Please design the upper part of a servo case. It covers the gears, holds the output shaft's upper bearing and carries the whole servo on its mounting lugs. Measure from the centre of the servo's underside, z up, output axis at x -11.

It meets the middle case at z 12.3, where that is 43.9 x 22.8 mm. A locating lip on the middle case, 41.5 x 20.4 mm outside and stepped in round the four screws, stands 1 mm up inside the joint. The bearing is 10 mm outside and 2.5 mm wide, with its lower face at z 21; its outer ring is 8.8 mm inside. A 6 mm shaft passes up through it, and a horn sweeps above z 25. Gears reach z 20.8, the largest 19.05 mm across on the output axis. Two 1.47 mm gear pins at x 0.7 and 9.9 end at z 22.8 and need steadying. Thread-forming 2 mm screws rise to z 19.8 at x ±19.2, y ±8.65.

The mounting tray lies at z 15.6, with rubber grommets for 4.6 mm holes on 52 x 12.4 mm. A 10 x 17 mm label goes on top. Radial bearing load is 111 N at stall. Dusty bay; 20,000 a year.

The bearing load decides the inside. The seat is a 16-sided polygon, 9.92 mm across its flats, which yield as the 10 mm ring is pressed in from below. A 1.2 mm wall surrounds it, and its upper shoulder touches the outer ring only. Ribs 0.9 mm wide under the roof tie the seat to the two pin bosses and the side walls, so the 111 N spreads into the shell.

The pins enter 1.55 mm guides, free enough to find them when the case is lowered over the gears.

It is moulded in PA6-GF30, with walls of about 1.2 mm. The shell is widest at the underside of the lugs, so the mould parts there and both halves draw freely.

The lugs are 3 mm thick and 56 mm over their ends, each with a 1.8 mm rib running back to the end wall. Their holes are slotted open to the ends. Screw pilots are 1.6 mm, and the screws reach 7.5 mm into them. A shallow framed recess takes the label.

CAD program (CadQuery, mm):

```python
"""Top case."""

import math
import cadquery as cq

LENGTH, WIDTH, HEIGHT = 44.1, 23, 24.4
CORNER_R, EDGE_R, RIDGE_R = 1, 0.6, 2
DRAFT = 1
DEEP_DRAFT = 0.6
WALL = 1.2
FLOOR = 1
RIB = 0.9
DECK_Z = 12.3
ROOF_Z = 22.5
LEAD_IN, INSIDE_R, FLOOR_R = 0.3, 0.6, 0.3
CRUSH = 0.08
SEAT_SIDES = 16
TOP_Z, PAD_Z, FRAME_Z = 23.6, 23.9, 24.2
NOSE_X, NOSE_Z = 17.9, 21.7  # slope at the motor end
TAIL_X, TAIL_Z = -13.2, 22.2  # slope at the output end
PAD_X, PAD_W, PAD_R, APRON_D = -10.4, 20.8, 0.8, 14.4
FRAME_X0, FRAME_X1, FRAME_EDGE_R, TONGUE_R = 2, 16, 0.15, 3.6
RECESS_X, RECESS_L, RECESS_W, RECESS_Z = 9, 10.4, 17.4, 23.8
BOSS_D, BOSS_DRAFT, BOSS_EDGE_R, SHAFT_HOLE_D = 11, 30, 0.5, 6.5
LUG_SPAN, LUG_W, LUG_Z, LUG_T, LUG_R, LUG_EDGE_R = 56, 21, 15.6, 3, 1.4, 0.2
LUG_PITCH_X, LUG_PITCH_Y, LUG_HOLE_D, LUG_SLOT_W = 52, 12.4, 4.6, 3.1
LUG_RIB_W, LUG_RIB_H, LUG_RIB_NOSE, LUG_ROOT_R = 1.8, 1.4, 2.4, 0.3
SCREW_INSET = 2.85
SCREW_BOSS_R = 2
SCREW_HOLE_D = 2.2
SCREW_PILOT_D = 1.6
PILOT_END_Z = 20.5
SCREW_SPOTS = [(i * (LENGTH / 2 - SCREW_INSET), j * (WIDTH / 2 - SCREW_INSET)) for i in (-1, 1) for j in (-1, 1)]
PIN_CENTRES, OUTPUT_CENTRES = 9.2, 11.7
END_FLOAT, WHEEL_GAP, WHEEL_1_ROCK = 0.15, 0.35, 0.05
WHEEL_1_W, WHEEL_2_W, WHEEL_3_W, OUTPUT_W = 0.8, 1, 2, 3.5
THRUST = 0.1
OUTPUT_X = -11
MIDDLE_X = OUTPUT_X + OUTPUT_CENTRES
FAR_X = MIDDLE_X + PIN_CENTRES
WHEEL_1_Z = DECK_Z  # the first wheel's underside is level with the case joint
WHEEL_2_Z = WHEEL_1_Z + WHEEL_1_W + WHEEL_GAP + WHEEL_1_ROCK
OUTPUT_Z = WHEEL_2_Z + WHEEL_2_W + WHEEL_GAP
WHEEL_3_Z = OUTPUT_Z + OUTPUT_W + WHEEL_GAP
TRAIN_TOP_Z = WHEEL_3_Z + WHEEL_3_W + THRUST
PIN_GUIDE_D = 1.55
PIN_BOSS_D = 3.2
PIN_GUIDE_Z, PIN_GUIDE_END_Z, ROOF_RIB_STEP = TRAIN_TOP_Z + END_FLOAT, 23, 0.3
BEARING_D = 10
BEARING_W = 2.5
OUTER_RING_BORE = 8.8
UPPER_BEARING_Z = 21
SEAT_END_Z = UPPER_BEARING_Z + BEARING_W
LID_Z = 23.6
RELIEF_D = 8.6


def level(z, x=0):
    return cq.Workplane("XY", origin=(x, 0, z))


def facing_down(z):
    return cq.Workplane(cq.Plane(origin=(0, 0, z), xDir=(1, 0, 0), normal=(0, 0, -1)))


def lean(height, angle=DRAFT):
    return height * math.tan(math.radians(angle))


def rounded(length, width, radius):
    return cq.Sketch().rect(length, width).vertices().fillet(radius)


def turned(profile):
    """A solid of revolution about z, from (diameter, z) corners."""
    return cq.Workplane("XZ").polyline([(d / 2, z) for d, z in profile]).close().revolve()


def polygon_seat(d, z0, z1, sides, crush=CRUSH):
    """The room for a pressed-in part of that diameter, with its lead-in at z0."""
    r = (d - crush) / 2
    seat = level(z0).polygon(sides, 2 * r / math.cos(math.pi / sides)).extrude(z1 - z0)
    seat = seat.rotate((0, 0, 0), (0, 0, 1), 180 / sides)
    z_lead = z0 + 2 * LEAD_IN
    return seat.union(turned([(0, z0), (2 * (r + LEAD_IN), z0), (2 * (r - LEAD_IN), z_lead), (0, z_lead)]))


def room_outline(z, inset=0):
    """The inside of the case walls, which passes round the four screw bosses."""
    boss, r = SCREW_BOSS_R + inset, INSIDE_R - inset
    x, y = LENGTH / 2 - WALL - inset, WIDTH / 2 - WALL - inset
    sx, sy = LENGTH / 2 - SCREW_INSET, WIDTH / 2 - SCREW_INSET
    k = math.sqrt(0.5)
    # Start, middle and end of the three arcs in one corner
    corner = [
        (x, sy - boss - r), (x - r + k * r, sy - boss - r + k * r), (x - r, sy - boss),
        (sx, sy - boss), (sx - k * boss, sy - k * boss), (sx - boss, sy),
        (sx - boss, y - r), (sx - boss - r + k * r, y - r + k * r), (sx - boss - r, y),
    ]
    outline = level(z).moveTo(x, -(sy - boss - r))
    for i, j in ((1, 1), (-1, 1), (-1, -1), (1, -1)):
        spots = [(i * px, j * py) for px, py in corner][:: i * j]
        for start, middle, end in (spots[:3], spots[3:6], spots[6:]):
            outline = outline.lineTo(*start).threePointArc(middle, end)
    return outline.close().val()


def room_prism(z, height, angle):
    """That outline drawn up from z, narrowing by its draft."""
    ends = [room_outline(z), room_outline(z + height, lean(height, angle))]
    return cq.Workplane(obj=cq.Solid.makeLoft(ends, True))


def roof(drop):
    """All that lies under the top face and its two slopes, lowered by drop."""
    end, nose, tail = LUG_SPAN / 2, (TOP_Z - NOSE_Z) / (LENGTH / 2 - NOSE_X), (TOP_Z - TAIL_Z) / (LENGTH / 2 + TAIL_X)
    ridge = [(end, TOP_Z - nose * (end - NOSE_X)), (NOSE_X, TOP_Z), (TAIL_X, TOP_Z), (-end, TOP_Z - tail * (end + TAIL_X))]
    profile = [(-end, 0), (end, 0), *[(x, z - drop) for x, z in ridge]]
    return cq.Workplane("XZ").polyline(profile).close().extrude(WIDTH, both=True)


def crown_edges(body):
    """The edges in which the top face and its slopes meet the walls."""
    crown = body.faces().filter(lambda face: face.normalAt().z > 0.5).edges().vals()
    sides = body.faces().filter(lambda face: abs(face.normalAt().z) < 0.1).edges().vals()
    return [edge for edge in crown if any(edge.isSame(side) for side in sides)]


def lugs():
    """Both mounting lugs with their slotted holes and ribs, as one bar through the case."""
    top, rib_end, mouth = LUG_Z + LUG_T, LUG_SPAN / 2 - 2 * LUG_EDGE_R, LUG_HOLE_D + 2 * lean(LUG_T)
    bar = (
        level(LUG_Z)
        .placeSketch(rounded(LUG_SPAN, LUG_W, LUG_R))
        .extrude(LUG_T, taper=DRAFT)
        .faces(">Z")
        .edges()
        .fillet(LUG_EDGE_R)
    )
    hole = turned([(0, LUG_Z), (LUG_HOLE_D, LUG_Z), (mouth, top - LUG_EDGE_R / 2), (mouth + LUG_EDGE_R, top), (0, top)])
    slot_l = LUG_SPAN - LUG_PITCH_X
    slot = (
        level(LUG_Z)
        .rect(slot_l, LUG_SLOT_W)
        .workplane(offset=LUG_T)
        .rect(slot_l + 2 * lean(LUG_T), LUG_SLOT_W + 2 * lean(LUG_T))
        .loft(ruled=True)
    )
    for i in (-1, 1):
        for j in (-1, 1):
            bar = bar.cut(hole.translate((i * LUG_PITCH_X / 2, j * LUG_PITCH_Y / 2, 0)))
            bar = bar.cut(slot.translate((i * LUG_SPAN / 2, j * LUG_PITCH_Y / 2, 0)))
    rib = (
        cq.Workplane("XZ")
        .polyline([(-rib_end, top), (rib_end, top), (rib_end - LUG_RIB_NOSE, top + LUG_RIB_H), (LUG_RIB_NOSE - rib_end, top + LUG_RIB_H)])
        .close()
        .extrude(LUG_RIB_W / 2, both=True)
    )
    return bar.union(rib)


def root_blend(z, width):
    """The blends in which a face at that height runs into both end walls, as one bar through the case."""
    wall = LENGTH / 2 - lean(z + LUG_ROOT_R - LUG_Z + LUG_ROOT_R)
    bar = cq.Workplane("XZ").center(0, z).rect(2 * (wall + LUG_ROOT_R), 2 * LUG_ROOT_R).extrude(width / 2, both=True)
    rounds = (
        cq.Workplane("XZ")
        .pushPoints([(side * (wall + LUG_ROOT_R), z + LUG_ROOT_R) for side in (-1, 1)])
        .circle(LUG_ROOT_R)
        .extrude(width, both=True)
    )
    return bar.cut(rounds)


def gear_chamber():
    """The hollow of the top case, less the bearing seat, the pin bosses and their ribs."""
    guide_d = PIN_BOSS_D + 2 * LEAD_IN
    guide = turned([(0, PIN_GUIDE_Z), (PIN_BOSS_D, PIN_GUIDE_Z), (guide_d, PIN_GUIDE_Z + LEAD_IN), (guide_d, TOP_Z), (0, TOP_Z)])
    room = room_prism(DECK_Z, ROOF_Z - DECK_Z, DEEP_DRAFT).intersect(roof(TOP_Z - ROOF_Z))
    room = room.newObject(crown_edges(room)).fillet(FLOOR_R)
    room = room.cut(level(UPPER_BEARING_Z, OUTPUT_X).circle(BEARING_D / 2 + WALL).extrude(BEARING_W))
    for x in (MIDDLE_X, FAR_X):
        room = room.cut(guide.translate((x, 0, 0)))
    rib_z = UPPER_BEARING_Z + ROOF_RIB_STEP
    cross_ribs = level(rib_z).pushPoints([(OUTPUT_X, 0), (MIDDLE_X, 0), (FAR_X, 0)]).rect(RIB, WIDTH).extrude(BEARING_W)
    long_rib = level(rib_z, (OUTPUT_X + FAR_X) / 2).rect(FAR_X - OUTPUT_X, RIB).extrude(BEARING_W)
    return room.cut(cross_ribs).cut(long_rib)


seat = polygon_seat(BEARING_D, UPPER_BEARING_Z, SEAT_END_Z, SEAT_SIDES)
shaft_way = turned([(0, SEAT_END_Z), (OUTER_RING_BORE, SEAT_END_Z), (RELIEF_D, LID_Z), (SHAFT_HOLE_D, LID_Z), (SHAFT_HOLE_D, HEIGHT), (0, HEIGHT)])

# Shell, widest at the underside of the lugs, with both slopes and rounded top edges
case_outline = rounded(LENGTH, WIDTH, CORNER_R)
case = level(LUG_Z).placeSketch(case_outline).extrude(TOP_Z - LUG_Z, taper=DRAFT).intersect(roof(0))
case = case.edges("|Y").edges(">Z").fillet(RIDGE_R)
case = case.newObject(crown_edges(case)).fillet(EDGE_R)
case = (
    case.union(facing_down(LUG_Z).placeSketch(case_outline).extrude(LUG_Z - DECK_Z, taper=DRAFT))
    .union(lugs())
    .union(root_blend(LUG_Z + LUG_T, LUG_W - 2 * (LUG_EDGE_R + lean(LUG_T)) - LUG_ROOT_R))
    .union(root_blend(LUG_Z + LUG_T + LUG_RIB_H, LUG_RIB_W))
)

# Low pad with its apron round the shaft boss, label frame with its half-round tongue, and shaft boss
apron = level(ROOF_Z, OUTPUT_X).circle(APRON_D / 2).extrude(PAD_Z - ROOF_Z).intersect(roof(TOP_Z - PAD_Z))
pad = (
    level(ROOF_Z, (PAD_X + RECESS_X) / 2)
    .placeSketch(rounded(RECESS_X - PAD_X, PAD_W, PAD_R))
    .extrude(PAD_Z - ROOF_Z)
)
frame = (
    level(ROOF_Z, (FRAME_X0 + FRAME_X1) / 2)
    .placeSketch(rounded(FRAME_X1 - FRAME_X0, PAD_W, PAD_R))
    .extrude(FRAME_Z - ROOF_Z)
    .union(level(ROOF_Z, FRAME_X1).circle(TONGUE_R).extrude(FRAME_Z - ROOF_Z))
    .faces(">Z")
    .edges()
    .fillet(FRAME_EDGE_R)
)
boss = (
    turned([(0, ROOF_Z), (BOSS_D + 2 * lean(HEIGHT - ROOF_Z, BOSS_DRAFT), ROOF_Z), (BOSS_D, HEIGHT), (0, HEIGHT)])
    .faces(">Z")
    .edges()
    .fillet(BOSS_EDGE_R)
    .translate((OUTPUT_X, 0, 0))
)
case = case.union(apron).union(pad).union(frame).union(boss)
case = case.cut(level(RECESS_Z, RECESS_X).rect(RECESS_L, RECESS_W).extrude(FLOOR))

# Inside: chamber, bearing seat, pin guides and screw pilots
case = (
    case.cut(gear_chamber())
    .cut(seat.translate((OUTPUT_X, 0, 0)))
    .cut(shaft_way.translate((OUTPUT_X, 0, 0)))
)
case = (
    case.copyWorkplane(facing_down(PIN_GUIDE_Z))
    .pushPoints([(MIDDLE_X, 0), (FAR_X, 0)])
    .cskHole(PIN_GUIDE_D, PIN_GUIDE_D + 2 * LEAD_IN, 90, PIN_GUIDE_END_Z - PIN_GUIDE_Z)
)
case = (
    case.copyWorkplane(facing_down(DECK_Z))
    .pushPoints(SCREW_SPOTS)
    .cskHole(SCREW_PILOT_D, SCREW_HOLE_D, 60, PILOT_END_Z - DECK_Z)
)

result = case
```
